At the far end of a screw-driven slide, one plate holds the screw's thrust bearing. Heights are from the base's underside, and the screw axis is at 43.

The bearing is 10 x 19 x 7 and goes in from the base side. Its outer ring must stand 0.2 proud there, so that a retainer can clamp it with 1.6 kN. The retainer's four M2.5 screws lie 11.7 either side and 2.5 above the axis, and 5.1 either side and 10.9 below. On the outer side a rotating cap, 12.4 across, projects 0.9 past the bearing; a flat label covers it and must not touch.

The base is 42 wide and 24.5 high, with two M5 threads 30 apart at height 10 and two 3 mm dowels 35 apart at height 3, standing out 3.

Thrust is 376 N both ways, and 1,240 N outward if the motor stalls against a stop. Tooling passes overhead at 59.5. We build 1,000 a year.

Thickness follows from the bearing: a 6.8 mm deep seat leaves the ring 0.2 proud, and the cap needs 0.9 beyond the ring. An 8 mm plate covers both and keeps the cap 0.3 below the label.

I mill it from 6061-T6 flat bar and anodise it, masking the fits. The seat is 18.99 for a light press. Behind it a lip 1.2 thick with a 17 mm bore takes thrust and clears the cap. Seat, dowel holes and the retainer's threads share one set-up, so the axis is true to the dowels.

The plate is 42 wide like the base and 56.5 high, 3 below the tooling. The M5 heads sink in counterbores on the outer face. That leaves 22 mm of full-thickness width, stressed to 1,240 x 33 / (22 x 8² / 6) = 174 MPa when a stall pulls outward.

The part in CadQuery (millimetres):

```python
"""End plate. The base sits on z = 0, and the bearing goes in from there."""

import math
import cadquery as cq

CLEARANCE = {2.5: 2.9, 3: 3.4, 5: 5.8}  # M5 coarse: the extruded ports may stray from the dowels
MOUTH = 0.25  # chamfer of a tapped hole
EDGE = 0.3  # chamfer of outside edges
AXIS_H = 43  # screw above the underside
BASE_W = 42
PORT_M, PORT_PITCH, PORT_H = 5, 30, 10
DOWEL_D, DOWEL_L, DOWEL_IN, DOWEL_PITCH, DOWEL_H = 3, 8, 5, 35, 3
DOWEL_SLIP = DOWEL_D + 0.02
DOWEL_SLIP_DEPTH = DOWEL_L - DOWEL_IN + 0.5
DOWEL_DRILL, DOWEL_DRILL_PAST = DOWEL_D - 0.2, 0.5
PLATE_T, PLATE_R = 8, 1
PLATE_LIFT = 0.2  # keeps the plates off the machine's table
PORT_SINK_D, PORT_SINK = 10, 5.2
END_PLATE_W, END_PLATE_H = BASE_W, 56.5
LIP_D = 17
END_BEARING = (10, 12.6, 19, 7)  # 3800-2Z, double-row angular contact
BEARING_W, NIP = END_BEARING[3], 0.2  # the outer ring stands proud by more than its 0.12 tolerance, so that the retainer always clamps it
SEAT_D, SEAT_DEPTH = END_BEARING[2] - 0.01, BEARING_W - NIP  # M7, a light press
RETAINER_M = 2.5
RETAINER_CIRCLE = 24
RETAINER_ANGLES = (12, -65)

PORTS = [(side * PORT_PITCH / 2, PORT_H) for side in (-1, 1)]
DOWELS = [(side * DOWEL_PITCH / 2, DOWEL_H) for side in (-1, 1)]
RETAINER_HOLES = [(side * RETAINER_CIRCLE / 2 * math.cos(a), AXIS_H + RETAINER_CIRCLE / 2 * math.sin(a)) for a in map(math.radians, RETAINER_ANGLES) for side in (-1, 1)]

underside = cq.Workplane("back")  # z = 0, facing down, y still up the plate
outside = cq.Workplane("XY", origin=(0, 0, PLATE_T))
largest_round = cq.selectors.RadiusNthSelector(-1)

plate = (
    cq.Workplane("XY", origin=(0, PLATE_LIFT, 0))
    .box(END_PLATE_W, END_PLATE_H - PLATE_LIFT, PLATE_T, centered=(True, False, False))
    .edges("|Z")
    .fillet(PLATE_R)
    .faces("|Z")
    .edges()
    .chamfer(EDGE)
)

# bearing seat and lip
plate = (
    plate.copyWorkplane(underside)
    .pushPoints([(0, AXIS_H)])
    .cboreHole(LIP_D, SEAT_D, SEAT_DEPTH)
)
plate = plate.faces("<Z").edges(largest_round).chamfer(EDGE)
plate = plate.faces(">Z").edges(largest_round).chamfer(EDGE)

# retainer screws
plate = (
    plate.copyWorkplane(underside)
    .pushPoints(RETAINER_HOLES)
    .cskHole(RETAINER_M, RETAINER_M + 2 * MOUTH, 90)
)

# reamed dowel holes: mouth, seat and the drilled end
plate = (
    plate.copyWorkplane(underside)
    .pushPoints(DOWELS)
    .cskHole(DOWEL_SLIP, DOWEL_SLIP + 2 * MOUTH, 90, depth=DOWEL_SLIP_DEPTH)
)
plate = (
    plate.copyWorkplane(underside)
    .pushPoints(DOWELS)
    .hole(DOWEL_DRILL, DOWEL_SLIP_DEPTH + DOWEL_DRILL_PAST)
)

# port screws
plate = (
    plate.copyWorkplane(outside)
    .pushPoints(PORTS)
    .cboreHole(CLEARANCE[PORT_M], PORT_SINK_D, PORT_SINK)
)

result = plate
```
